For a hired-out patient chair, design the cushion between the patient's back and the backrest's hard plastic shell, 200 a year; it is wiped with disinfectant and must come off for replacement without touching the frame. Measured up from the hip axis, the shell's front stands 31 mm forward at its lower end, 49 mm at a height of 300 mm and 1 mm at 565 mm, it is 380 mm wide up to about 300 mm, 336 mm from there to 540 mm and about 255 mm at 622 mm, and a separate head cushion begins at 624 mm. The shell's 3 mm wall has six 12 mm holes for the cushion's studs, 70 mm either side of the middle at heights of 170, 350 and 575 mm. The back presses with up to 600 N, also when the backrest lies flat.

The load is mild: 600 N over 380 × 590 mm is about 3 kPa. Comfort and cleaning therefore shape this part more than strength. It is moulded foam, so that one shot gives the curved back and the curved front without cut and glued layers. The foam must be a self-skinning polyurethane with a closed skin all round, as bare open-celled foam would soak up the disinfectant.

The underside follows the shell. The front bulges to about 90 mm ahead of the hip line at 330 mm up, to support the lower back, and falls away behind the shoulders. That leaves 34 to 45 mm of foam. The pad keeps its 380 mm up to the shoulders, then narrows with large corner radii to meet the head cushion. Its front edges are rounded by 12 mm, and the sides lean 2° to leave the mould.

It is moulded round six studs that snap into the shell. Their 36 mm anchor plates sit 8 mm deep, with about 30 mm of foam over them.

The part in CadQuery (millimetres):

```python
"""Back pad. From the hip axis x runs up the backrest and z forward, toward the patient; y runs across from the middle. s and t are places along x and z."""

import math
import cadquery as cq

SIDES = (-1, 1)
SHELL_DRAFT = 2
PAD_EDGE_R = 12
BACK_FRONT = [(0, 29, 0), (104, 33, 200), (300, 50, 300), (400, 40, 200), (445, 31, 100), (565, -5, 200), (658, 13, 300), (830, 42, 0)]
BACK_PAD_TOP = [(0, 61, 0), (230, 84, 300), (330, 92, 200), (442, 67, 300), (548, 40, 160), (660, 55, 0)]
BACK_PAD_PLAN = [(27, 190, 30), (540, 190, 90), (622, 140, 40)]
PEG_D, PEG_L, PEG_PLATE = 12, 9, (36, 8, 2)  # the pads' studs; anchor plate: across, sunk, thick
STUD_D = PEG_D - 0.2
BACK_PEGS = [(s, side * 70) for s in (170, 350, 575) for side in SIDES]


def outline(plane, corners):
    """Lines through corners (x, y, radius), each corner rounded."""
    points = [cq.Vector(x, y, 0) for x, y, _ in corners]
    for k, (p, (_, _, r)) in enumerate(zip(points, corners)):
        a = (points[k - 1] - p).normalized()
        b = (points[(k + 1) % len(points)] - p).normalized()
        half = a.getAngle(b) / 2
        start = p + a * (r / math.tan(half))
        plane = plane.lineTo(start.x, start.y) if k else plane.moveTo(start.x, start.y)
        if r:
            middle = p + (a + b).normalized() * (r / math.sin(half) - r)
            end = p + b * (r / math.tan(half))
            plane = plane.threePointArc((middle.x, middle.y), (end.x, end.y))
    return plane.close()


def band(line, low):
    """All that lies between a side-view line and the height low, right across the chair."""
    corners = [(line[0][0], low, 0), (line[-1][0], low, 0), *line[::-1]]
    return outline(cq.Workplane("XZ", origin=(0, 300, 0)), corners).extrude(600)


def height_at(body, s):
    """The t of a band's upper side at s."""
    upright = cq.Edge.makeLine(cq.Vector(s, 0, -300), cq.Vector(s, 0, 300))
    return max(v.Z for v in upright.intersect(body.val()).Vertices())


def make_pad_stud():
    """Foamed into a pad by its anchor plate. z = 0 on the pad's underside."""
    plate, sunk, thick = PEG_PLATE
    shank = cq.Workplane("XY", origin=(0, 0, -PEG_L)).circle(STUD_D / 2).extrude(PEG_L + sunk)
    anchor = cq.Workplane("XY", origin=(0, 0, sunk)).circle(plate / 2).extrude(thick)
    return shank.union(anchor)


def make_pad(top, under, plan, pegs):
    low, high = min(c[1] for c in under) - 5, max(c[1] for c in top) + 5
    below = band(under, low - 50)

    # A plan, full size at the bottom, with draft toward the top
    both_halves = [*((s, -y, r) for s, y, r in plan), *plan[::-1]]
    pad = (
        outline(cq.Workplane("XY", origin=(0, 0, low)), both_halves)
        .extrude(high - low, taper=SHELL_DRAFT)
        .intersect(band(top, low - 50))
    )

    # The rim of the top, without the smooth joints that run across it
    s_min, s_max = plan[0][0] + 10, plan[-1][0] - 10
    pad = (
        pad.edges()
        .filter(lambda e: e.BoundingBox().zmin > low + 0.5)
        .filter(lambda e: not (s_min < e.Center().x < s_max and abs(e.Center().y) < 1))
        .fillet(PAD_EDGE_R)
        .cut(below)
    )

    # On a slope, a stud goes by the low edge of its hole.
    stud = make_pad_stud()
    for s, y in pegs:
        t = min(height_at(below, s + side * PEG_D / 2) for side in SIDES)
        pad = pad.cut(stud.translate((s, y, t)))
    return pad


result = make_pad(BACK_PAD_TOP, BACK_FRONT, BACK_PAD_PLAN, BACK_PEGS)
```
